- Joins a gearmotor's shaft to a crank plate in a robot's shoulder, and carries one side of the upper arm, which swings about the same axis.
- Datum: the crank plate's far face, z = 0, rising toward the motor.
- Crank plate: z 0 to 3, 12 mm bore, three 3.4 mm screw holes on an 11 mm radius, 45° apart.
- Shaft: 8 mm, with a flat 3 mm from its axis, from its tip at z = 2.1 up to 17.1. A shoulder stands at z = 19.1. The shaft's length and position scatter, and must not push the linkage sideways.
- Arm plate: inner face at z = 11.5, with a flanged bearing 12 x 18 x 4 whose inner ring lies from 11.3 to 15.3. The hub has to hold that ring endways.
- Torque: 3.6 N m at the motor's peak, in both directions, without play.
- The motor is changed at a depot with hand tools.
- 600 a year.

Set screws on a flat work loose under torque that reverses, so this hub clamps. Its 28 mm body is cut open to 2.5 mm from the axis. The shaft's flat, at 3 mm, stands 0.5 mm proud, and a separate cap with two M3 screws presses straight on it.

The 8 mm bore goes right through, and the hub ends at z = 18, 1.1 mm short of the shaft's shoulder. A shaft that reaches in up to 1.1 mm too far therefore never pushes it, and the hub is clamped where it stands.

An 11.98 mm spigot centres the crank, and three M3 threads in the body hold it. On the motor side a 14 mm step at z = 11.3 meets the bearing's inner ring on an 11.99 mm journal. A circlip groove at 15.8 leaves 0.5 mm for a shim. The wall under the groove is only 1.75 mm, but torque leaves through the body and never passes there.

Free-cutting steel suits all the turning and tapping. Journal, shoulder, groove and bore are cut in one chucking.

The part in FreeCAD (millimetres):

```python
"""Crank hub."""

import math
import FreeCAD as App
import Part
from FreeCAD import Vector


def polar(radius, angle, about=(0, 0)):
    return about[0] + radius * math.cos(math.radians(angle)), about[1] + radius * math.sin(math.radians(angle))


PLATE = 3
LEAD_IN = 0.3
SHIM_T = 0.5
CIRCLIPS = {8: (7.6, 0.9, 0.8), 12: (11.5, 1.1, 1)}  # DIN 471 by the shaft: groove, its width, and the ring's thickness
SHAFT_D = 8
SHAFT_FLAT = 3
BEARING_W = 4
RIM_T = 0.8
PROUD = BEARING_W - RIM_T - PLATE
GAP = 0.5
UPPER_Z = 13.5
CRANK_Z = PLATE / 2 + GAP
HUB_D = 28
HUB_L = 7
HUB_SPIGOT = 12
HUB_STEP = 14
HUB_SCREWS, HUB_SPLIT, SPLIT_W = [polar(11, a) for a in (-45, 0, 45)], SHAFT_FLAT - GAP, HUB_L + GAP  # the shaft's flat stands proud of the split
CAP_SCREW = 7.5
CAP_TAP = 7
CAP_Z = PLATE + HUB_L / 2


def turned(profile):
    """The half section (diameter, z) of a round piece."""
    # on the -x side, so that the seam of the body falls in the split
    points = [Vector(-d / 2, 0, z) for d, z in profile]
    return Part.Face(Part.makePolygon(points + points[:1]))


HUB_FIT, HUB_JOURNAL, HUB_BODY, HUB_SHOULDER = HUB_SPIGOT - 0.02, HUB_SPIGOT - 0.01, PLATE + HUB_L, UPPER_Z - PROUD - CRANK_Z
HUB_CLIP_Z = HUB_SHOULDER + BEARING_W + SHIM_T
HUB_GROOVE = (CIRCLIPS[HUB_SPIGOT][0], HUB_CLIP_Z, HUB_CLIP_Z + CIRCLIPS[HUB_SPIGOT][1])
HUB_END = HUB_GROOVE[2] + 1.1


def groove(shaft, d, start, end):
    """A circlip's groove in a half section that runs upward."""
    return [(shaft, start), (d, start), (d, end), (shaft, end)]


def split_hub(foot, nose):
    """A spigot for its plate, a bore right through, and a body that is cut open to the shaft's flat."""
    c, end = LEAD_IN, nose[-1][1]
    bore = [(SHAFT_D + 2 * c, end), (SHAFT_D, end - c), (SHAFT_D, foot + c), (SHAFT_D + 2 * c, foot)]
    section = turned([(HUB_FIT - 2 * c, foot), (HUB_FIT, foot + c), (HUB_FIT, PLATE), (HUB_D, PLATE), (HUB_D, HUB_BODY), (HUB_STEP, HUB_BODY), *nose, *bore])
    hub = section.revolve(Vector(0, 0, 0), Vector(0, 0, 1), 360)
    hub = hub.cut(Part.makeBox(HUB_D, HUB_D, SPLIT_W, Vector(-HUB_SPLIT - HUB_D, -HUB_D / 2, CAP_Z - SPLIT_W / 2)))
    for x, y in HUB_SCREWS:
        hub = hub.cut(Part.makeCylinder(3 / 2, HUB_L, Vector(x, y, HUB_BODY), Vector(0, 0, -1)))
    for j in (-1, 1):
        hub = hub.cut(Part.makeCylinder(3 / 2, CAP_TAP, Vector(-HUB_SPLIT, j * CAP_SCREW, CAP_Z), Vector(1, 0, 0)))
    return hub


c, end = LEAD_IN, HUB_END

result = split_hub(0, [(HUB_STEP, HUB_SHOULDER), (HUB_JOURNAL, HUB_SHOULDER), *groove(HUB_JOURNAL, *HUB_GROOVE), (HUB_JOURNAL, end - c), (HUB_JOURNAL - 2 * c, end)])
Part.show(result)
```
